- Forms the upper end of an electric cylinder's tube and carries the head that guides the rod.
- Datum: the front face, where the head seats.
- The tube is 140 mm outside. It passes through the piece and ends 1 mm behind the datum. Its bore centres the head.
- The head is 176 mm in diameter and is held by six M10 screws on a 158 mm circle, which reach 15 mm past the datum.
- If the cylinder overruns, its end buffer pulls the head away with up to 25 kN.
- The face must be square to the tube's bore, or the rod binds.
- 36 needed yearly.

The pull of 25 kN gives each of the six screws 4.2 kN. The threads are 17 mm deep for 15 mm of screw, so the screws can't bottom.

The ring's bore is 140.2 mm, which lets it slide over the tube before welding. In front it has the head's own 176 mm diameter. The 158 mm circle then lies midway in the wall, with about 4 mm of steel on each side of the threads. That is the tightest place, so the holes are tapped through a jig centred in the tube's bore.

The piece is 65 mm long; its rear 35 mm is 184 mm in diameter. The tap drills end about 24 mm deep, well inside the solid ring.

I turn it from hollow bar in S355, which welds readily to a steel tube. The front face is ground only after welding, square to the bore, because welding would pull a finished face out of true.

The model, in CadQuery:

```python
"""Head flange. Its rear face lies on z = 0; the datum, its front face, is at z = 65."""

import math
import cadquery as cq


def tan(a):
    return math.tan(math.radians(a))


PITCH = {3: 0.5, 4: 0.7, 5: 0.8, 6: 1, 8: 1.25, 10: 1.5, 12: 1.75, 16: 2, 20: 2.5}
LEAD_IN = 1  # chamfer of bores, spigots and turned edges
TUBE = 140
TUBE_SEAT = TUBE + 0.2
HEAD_FLANGE_T, HEAD_PCD = 65, 158
BARREL = 176


def blind_depth(d, thread):
    """How deep the tap drill goes for that length of thread."""
    return thread + 3 * PITCH[d]


def tapped(d, thread):
    """A blind tapped hole from z = 0 downward, with the tap drill's point."""
    core, deep = (d - PITCH[d]) / 2, blind_depth(d, thread)
    return (
        cq.Workplane("XZ")
        .polyline([(0, 0), (d / 2, 0), (d / 2, -thread), (core, -thread), (core, -deep), (0, -deep - core / tan(59))])
        .close()
        .revolve(360, (0, 0), (0, 1))
    )


HEAD_THREAD = 17

barrel = (
    cq.Workplane("XY")
    .circle(BARREL / 2)
    .extrude(HEAD_FLANGE_T)
    .faces(">Z")
    .edges()
    .chamfer(LEAD_IN)
)

flange = (
    cq.Workplane("XY")
    .circle(184 / 2)
    .extrude(35)
    .edges("%CIRCLE")
    .chamfer(LEAD_IN)
    .union(barrel)
    .faces(">Z")
    .workplane()
    .hole(TUBE_SEAT)
    .edges("%CIRCLE")
    .edges(cq.selectors.RadiusNthSelector(0))
    .chamfer(LEAD_IN)
)

tapped_hole = tapped(10, HEAD_THREAD).val()
tapped_holes = (
    cq.Workplane("XY", origin=(0, 0, HEAD_FLANGE_T))
    .polarArray(HEAD_PCD / 2, 0, 360, 6)
    .eachpoint(lambda loc: tapped_hole.moved(loc), combine=False)
)

for hole in tapped_holes.vals():
    flange = flange.cut(cq.Workplane(obj=hole))

result = flange
```
